- Backs the tip of a carbon arm tube where a motor pod is clamped on.
- Tube: 46 mm inside, 2 mm wall, with a glass ply at its ends.
- Clamp: grips the last 44 mm of the tube with 12 kN in all.
- A 5 mm screw locates the pod. It enters the tube square to its axis through a 5.1 mm cross hole, 23 mm from the tip.
- Power leads and a hose pass through; the opening beyond the tip is 40 mm.
- Vibration, damp and farm chemicals, for the life of the arm.
- Four arms an aircraft: 1,200 a year.

Spread over 50 x 44 mm, the clamp presses with about 5.5 MPa. A 2 mm carbon wall could go oval and crack under that, so it needs a stiff ring behind it.

I turn the ring from 6061-T6 tube. It is 44 mm long, the length of the clamp, so no gripped part of the wall is left unbacked. The outside is 45.9 mm, which leaves 0.05 mm all round for adhesive. The bore is 41 mm, a little more than the opening beyond, so leads don't catch on its edge at the tip. That leaves 2.45 mm of wall. At the inner end the liner stands 2.5 mm in from the tube's bore. Leads and hose would snag on a square edge there as they are drawn through, and chafe on it as the arm shakes, so I round the bore's edge to a 1.5 mm radius. That leaves 1 mm of step at the tube's wall. For drawing through, the ends of leads and hose are taped to a point, which rides over it.

A 5.1 mm hole goes straight through, 23 mm from the tip end. The locating screw then bears on metal as well as on carbon.

Aluminium corrodes against carbon when wet. The liner is anodised all over, and the tube's glass ply and the adhesive keep the two apart.

The model, in FreeCAD:

```python
"""Tube liner."""

import FreeCAD as App
import Part
from FreeCAD import Vector

BREAK = 0.5  # chamfer round the outside of the inner end, which enters the tube first
TUBE_D, TUBE_WALL = 50, 2
POD_SCREW_X = -99
TUBE_HOLE = 5.1
LINER_BORE = 41
BORE_ROUND = 1.5  # radius on the bore's edge at the inner end, where leads and hose enter the liner
CLAMP_X0 = -120
TUBE_STOP = -76

LINER_L = TUBE_STOP - CLAMP_X0


def inner_end_edges(shape):
    return [e for e in shape.Edges if abs(e.CenterOfMass.z) < 1e-6]


def liner_blank():
    """The ring before it is drilled, with its bore rounded at the inner end."""
    r, bore = TUBE_D / 2 - TUBE_WALL - 0.05, LINER_BORE / 2
    liner = Part.makeCylinder(r, LINER_L)
    liner = liner.makeChamfer(BREAK, inner_end_edges(liner))
    liner = liner.cut(Part.makeCylinder(bore, LINER_L + 2, Vector(0, 0, -1)))
    bore_edge = min(inner_end_edges(liner), key=lambda e: e.Curve.Radius)
    return liner.makeFillet(BORE_ROUND, [bore_edge])


def liner_hole():
    at = Vector(TUBE_D / 2 - TUBE_WALL, 0, POD_SCREW_X - CLAMP_X0)
    return Part.makeCylinder(TUBE_HOLE / 2, TUBE_D, at, Vector(-1, 0, 0))


def make_tube_liner():
    """Bonded into the tube's tip, where it bears the clamp. Z = 0 is the liner's inner end, and Z = 44 lies at the tube's tip"""
    return liner_blank().cut(liner_hole())


result = make_tube_liner()
Part.show(result)
```
